The wrist of a small robot arm tilts ±95° on one servo and houses another that rolls the gripper. Put the origin on the tilt axis, which runs along y: the tilt servo's 19.2 mm horns have outer faces at y = ±18.3 and four M3 threads each on a 14 mm circle, and its case sweeps 16 mm round the axis. At -95° the lower edge of the forearm's end, which holds that servo, comes in to x = -20.9 at z = -14. The roll axis runs along -x through the origin, and the roll servo's horn face must stand at x = -61.1; that case spans x = -58.8 to -26.8, is 24.7 mm high and 45.2 long with 10.1 mm of it beyond the axis, and has two screw holes on its front face 29 mm from the axis, ±10.25. Strips 14 mm wide stand 1.1 mm out of its front and rear, and the rear also has a socket block 19.2 mm wide that reaches x = -25.7 and a 6 mm stub on the axis that reaches x = -24.8. A gripper with a 24 mm hub turns in front of the horn, its flat back at x = -65.4. Its roll must end at -157° and +163° against up to 2.94 N m, on a lug of its own at 17 to 23 mm radius. That lug is 19.4° wide, reaches back to x = -63.3 and at zero roll is centred 28° from +y toward -z; roll counts from +y toward +z. The gripper's camera arm swings round the cage, 39.7 mm from the roll axis at x = -63 and farther out behind. Cables leave the roll servo's rear. The firm builds 200 arms a year.

To keep the wrist short I lay the roll servo across it, in a cage open at the -y end. The servo slides in sideways, and two M2 screws through the front wall hold it. Top and bottom walls are 2.1 mm, the front about 4 mm. Ribs at both ends grip the case.

A fork 35.2 mm wide inside takes the tilt horns. Its throat is 22.5 mm deep, 6.5 mm more than the tilt servo's case sweeps, but only 1.6 mm more than the forearm's edge reaches at -95°, so it can't be made shallower. One fork arm flares into the cage and the other runs along it. A window in the rear lets the roll servo's cables out, and a clip on top leads one to the gripper.

The roll's stop is a lug 2.1 mm high on the front face. At 20 mm radius it takes 147 N over about 41 mm² of root, or 3.6 MPa in shear.

It prints in PLA on the cage's mouth, so the slideways stand upright. The horn seats then lie parallel to the layers, which set their depth in steps, so these are 0.15 mm. Both fork arms hang 34.5 mm out from the cage and need support, the lower one from the bed and the upper one from the lower. The upper horn seat faces down onto it, so that seat must be cleaned and its depth measured before the horn goes in.

The part in CadQuery (millimetres):

```python
"""Wrist."""

from math import copysign

import cadquery as cq

ROLL_X = -61.1  # the face of the roll horn, which is the tool flange
ROLL_RANGE = (-157, 163)
OVERRUN = 0.6  # degrees from the end of a range to its printed stop, a little over the servo's backlash
SERVO_NOSE = 10.1
SERVO_TAIL = 35.1
SERVO_W = 24.7
SERVO_DECK = 16
SERVO_STRIP = 17.1
STRIP_W = 14
MOUNT_Y = 10.25
MOUNT_DRIVEN = 29
SHAFT_D = 6
STUB_END = 18
HORN_D = 19.2
HORN_FACE = 18.3
HORN_PCD = 14
PORT_X, PORT_Y, PORT_BLOCK = 15.2, 4.6, (5.2, 19.2)  # two bus sockets on the idler side
PLUG_PITCH = 2.5
WIRE_D = 1.5
FIT, SNUG, LEAD_IN = 0.15, 0.1, 0.5  # play a side to slide and to push, chamfer
POCKET_HALF = SERVO_DECK + SNUG  # a servo's pocket, across its screws
CRUSH_D, CRUSH, CRUSH_SPREAD, CRUSH_RAMP = 3, 0.05, 8, 2  # ribs that grip a servo, so that its case can't rock under torque
ARM_R, FORK_GAP = 12, 17.6  # a fork's end radius, and its inner faces from the middle
FORK_SEAT, GROOVE_W, GROOVE_Z = 21.3, 5.8, 19.4  # the horn screws' seat; the groove that passes the centre screw
M3_CLEAR = 3.2
M3_BORE = 6
M2_CLEAR, M2_BORE, M2_SEAT = 2.2, 4.4, 18  # the seat's depth
CLIP_W = 11.6
CLIP_H = 3.7
CLIP_WAY = (6.4, 2.2)
CLIP_GAP = 1.8
FAR = 150  # a cut that goes right through
CAGE_X, CAGE_Z, CAGE_MOUTH, CAGE_WALL, CAGE_R = (-63, -22.7), 14.6, -35.9, -22.5, 2
WRIST_Y, WRIST_FLARE, WRIST_R = 26.7, (-3, -31), 5
WRIST_BOW = [(CAGE_X[0], -20), (-53.5, 8), (-33, WRIST_Y)]
WRIST_VEE, WRIST_CATCH = (-44.5, 10), (-13.5, -7.5)  # the window on the roll servo; the cable catch under the near arm, at -y
WRIST_SLOTS, WRIST_SLOT, WRIST_SLOT_ANGLE = ((-34.5, -21.5), (-48, -21.5)), (18, 3.8), -48
WRIST_CLIP, WRIST_WINDOW_Y = (-44, 2), 4  # the window for the cables of the roll servo
LUG_R, LUG_H, LUG_ANGLE = (17, 23), 2.1, 155  # the roll's stops, one on the cage and one on the palm; the cage's lies at that angle from +y
HUB_D = 24


def frame(origin, x_dir, z_dir):
    return cq.Location(cq.Plane(origin, x_dir, z_dir))


SEAT = frame((ROLL_X + HORN_FACE, 0, 0), (0, -1, 0), (-1, 0, 0))  # the roll servo in the wrist
FORK = frame((0, 0, 0), (-1, 0, 0), (0, 1, 0))  # the tilt servo's horns in the wrist, x toward the fork's root
CLIP = frame((*WRIST_CLIP, CAGE_Z), (-1, 0, 0), (0, 0, 1))  # x along the cable, z out of the face


def block(x, y, z):
    """A box between limits; a single number stands for that much to either side."""
    spans = [sorted(v) if isinstance(v, tuple) else (-v, v) for v in (x, y, z)]
    size = [high - low for low, high in spans]
    return cq.Workplane("XY").box(*size, centered=False).translate(tuple(low for low, _ in spans))


def both_sides(half):
    """An outline that is symmetric about its first axis, from the points on one side."""
    return [*half, *((u, -v) for u, v in reversed(half) if v)]


def screw_way(clear, bore, grip):
    """Clearance hole below z = 0 and counterbore above it."""
    way = cq.Workplane("XY").circle(bore / 2).extrude(FAR / 3)
    return way.union(cq.Workplane("XY").circle(clear / 2).extrude(-grip))


def servo_room(mouth, start, end):
    """The pocket for a servo, with channels for its strips, a lead-in at x = mouth and the ways for its screws."""
    half = SERVO_W / 2 + FIT
    more = 2 * LEAD_IN
    lead_in = (
        cq.Workplane("YZ", origin=(mouth - LEAD_IN, 0, 0))
        .rect(2 * half, 2 * POCKET_HALF)
        .workplane(offset=2 * LEAD_IN)
        .rect(2 * (half + more), 2 * (POCKET_HALF + more))
        .loft()
    )
    room = (
        block((start, end), half, POCKET_HALF)
        .union(block((start, end), STRIP_W / 2 + 2 * FIT, SERVO_STRIP + 2 * FIT))
        .union(lead_in)
    )
    way = screw_way(M2_CLEAR, M2_BORE, M2_SEAT - SERVO_DECK)
    for y in (-MOUNT_Y, MOUNT_Y):
        room = room.union(way.translate((MOUNT_DRIVEN, y, M2_SEAT)))
    return room


def crush_ribs(start, end, *faces, spread=CRUSH_SPREAD):
    """Two ribs along x for each face at that y, which they grip from outside; both their ends are ramps."""
    r = CRUSH_D / 2
    rib = (
        cq.Workplane("XY")
        .polyline([(start, 0), (start, r - 2 * FIT), (start + CRUSH_RAMP, r), (end - CRUSH_RAMP, r), (end, r - 2 * FIT), (end, 0)])
        .close()
        .revolve(360, (0, 0, 0), (1, 0, 0))
    )
    limits = block((start, end), (min(0, *faces) - 1, max(0, *faces) + 1), FAR)
    return [
        rib.translate((0, y + copysign(r - CRUSH, y), side * spread)).intersect(limits)
        for y in faces
        for side in (-1, 1)
    ]


def horn_room():
    """What a fork gives up to its horns: a pilot slot with a lead-in on each side, the centre screw's groove, eight screw ways."""
    reach = ARM_R + 1
    r = HORN_D / 2 + FIT
    slot = (
        cq.Workplane("XZ", origin=(0, r, 0))
        .polyline(both_sides([(0, HORN_FACE), (-HORN_D / 2 - LEAD_IN, HORN_FACE), (-reach, HORN_FACE + 2 * LEAD_IN)]))
        .close()
        .extrude(2 * r)
    )
    groove = (
        cq.Workplane("XY", origin=(-reach / 2, 0, HORN_FACE))
        .slot2D(reach + GROOVE_W, GROOVE_W)
        .extrude(GROOVE_Z - HORN_FACE, taper=30)
    )
    room = cq.Workplane("XY").cylinder(2 * HORN_FACE, r).union(slot).union(groove)
    way = screw_way(M3_CLEAR, M3_BORE, FORK_SEAT - FORK_GAP).translate((HORN_PCD / 2, 0, FORK_SEAT))
    for angle in range(45, 360, 90):
        hole = way.rotate((0, 0, 0), (0, 0, 1), angle)
        room = room.union(hole).union(hole.mirror("XY"))
    return room


def cable_clip(length, root=1.5):
    """Two hooks that face each other over a flat bus cable."""
    return (
        block(length / 2, CLIP_W / 2, (-root, CLIP_H))
        .edges("|X and >Z")
        .chamfer(1)
        .cut(block(length, CLIP_WAY[0] / 2, (0, CLIP_WAY[1])))
        .cut(block(length, CLIP_GAP / 2, (CLIP_H / 2, 2 * CLIP_H)))
        .intersect(cq.Workplane("XY").box(length, 2 * CLIP_W, 2 * CLIP_H).edges("|Y").chamfer(0.6))
    )


def roll_lug(x, angle):
    """One of the roll's two stops, about the x axis between those limits; together they take the part of a turn that the range leaves."""
    wide = (360 - ROLL_RANGE[1] + ROLL_RANGE[0]) / 2 - OVERRUN
    return (
        cq.Workplane("XY")
        .polyline([(x[0], LUG_R[0]), (x[1], LUG_R[0]), (x[1], LUG_R[1]), (x[0], LUG_R[1])])
        .close()
        .revolve(wide, (0, 0, 0), (1, 0, 0))
        .rotate((0, 0, 0), (1, 0, 0), angle - wide / 2)
    )


def arm_side(end):
    """A link seen from the side: round about its joint, square at x = end."""
    return (
        cq.Workplane("XZ", origin=(0, FAR / 3, 0))
        .moveTo(end, -ARM_R)
        .lineTo(0, -ARM_R)
        .threePointArc((ARM_R, 0), (0, ARM_R))
        .lineTo(end, ARM_R)
        .close()
        .extrude(2 * FAR / 3)
    )


front, back = CAGE_X

# fork: the near arm flares into the cage
wrist = (
    cq.Workplane("XY", origin=(0, 0, -2 * ARM_R))
    .polyline([(2 * ARM_R, -WRIST_Y), (2 * ARM_R, WRIST_Y), (front, WRIST_Y), (front, WRIST_FLARE[1]), (back, WRIST_FLARE[1]), (WRIST_FLARE[0], -WRIST_Y)])
    .close()
    .extrude(4 * ARM_R)
    .intersect(arm_side(front))
    .edges("not (|Y or |Z)")
    .fillet(WRIST_R)
    .cut(block((CAGE_WALL, 2 * ARM_R), FORK_GAP, FAR))
)

# cage, which runs out into the far arm
cage = (
    cq.Workplane("XY", origin=(0, 0, -CAGE_Z))
    .polyline([(back, CAGE_MOUTH), (back, FORK_GAP), (WRIST_BOW[2][0] - 2, WRIST_Y - 1), (front, WRIST_Y - 1), (front, CAGE_MOUTH)])
    .close()
    .extrude(2 * CAGE_Z)
)
wrist = (
    wrist.union(cage)
    .edges("|Y")
    .filter(lambda e: abs(e.Center().z) > ARM_R + 1 and abs(e.Center().x - back) < 0.01)
    .fillet(CAGE_R)
    .faces("<Y")
    .edges()
    .chamfer(0.6)
)

# the bow at the far front
bow = (
    cq.Workplane("XY", origin=(0, 0, -FAR))
    .moveTo(*WRIST_BOW[0])
    .threePointArc(WRIST_BOW[1], WRIST_BOW[2])
    .lineTo(WRIST_BOW[2][0], FAR)
    .lineTo(-FAR, FAR)
    .lineTo(-FAR, WRIST_BOW[0][1])
    .close()
    .extrude(2 * FAR)
)
wrist = wrist.cut(bow)

# channels for the idler stub, the sockets and their wires, the cables' window, room for the gripper's hub
for room in (
    servo_room(-CAGE_MOUTH, -SERVO_NOSE - FIT, FAR / 3),
    block((-SHAFT_D / 2 - 2 * FIT, FAR), SHAFT_D / 2 + 2 * FIT, (-STUB_END - 2 * FIT, 0)),
    block((PORT_X - PORT_BLOCK[0], FAR), PORT_BLOCK[1] / 2 + 2 * FIT, (-SERVO_STRIP - 2 * FIT, 0)),
    block((PORT_X - PORT_BLOCK[0], FAR), PORT_Y + PLUG_PITCH + WIRE_D, (-SERVO_STRIP - WIRE_D - 2 * FIT, 0)),
    block((-WRIST_WINDOW_Y, FORK_GAP), PORT_BLOCK[1] / 2 + 2 * FIT, (-FAR / 3, 0)),
    cq.Workplane("XY", origin=(0, 0, POCKET_HALF)).circle(HUB_D / 2 + LEAD_IN).extrude(FAR),
):
    wrist = wrist.cut(room.val().moved(SEAT))

vee = (
    cq.Workplane("XZ")
    .polyline(both_sides([(WRIST_VEE[0], 0), (WRIST_VEE[0] - WRIST_VEE[1], WRIST_VEE[1]), (front, WRIST_VEE[1])]))
    .close()
    .extrude(-FAR)
)
catch_x, catch_z = WRIST_CATCH
wrist = (
    wrist.cut(vee)
    .cut(cq.Workplane("XZ").center(catch_x, catch_z).circle(CLIP_WAY[1]).extrude(FAR))
    .cut(cq.Workplane("XZ").center(catch_x, catch_z - ARM_R / 2).rect(CLIP_GAP, ARM_R).extrude(FAR))
)

# slanted vents
vent = (
    cq.Workplane("XY", origin=(0, 0, -FAR))
    .polyline(both_sides([(-WRIST_SLOT[0] / 2, 0), (2 - WRIST_SLOT[0] / 2, WRIST_SLOT[1] / 2), (WRIST_SLOT[0] / 2 - 2, WRIST_SLOT[1] / 2), (WRIST_SLOT[0] / 2, 0)]))
    .close()
    .extrude(2 * FAR)
    .rotate((0, 0, 0), (0, 0, 1), WRIST_SLOT_ANGLE)
)
for x, y in WRIST_SLOTS:
    wrist = wrist.cut(vent.translate((x, y, 0)))

for start, end in ((-CRUSH_SPREAD / 2, CRUSH_SPREAD), (MOUNT_DRIVEN, SERVO_TAIL)):
    for rib in crush_ribs(start, end, -SERVO_W / 2, SERVO_W / 2, spread=CRUSH_SPREAD / 2):
        wrist = wrist.union(rib.val().moved(SEAT))

wrist = (
    wrist.union(roll_lug((front - LUG_H, front + 1.5), LUG_ANGLE))
    .cut(horn_room().val().moved(FORK))
    .union(cable_clip(11).val().moved(CLIP))
)

result = wrist
```
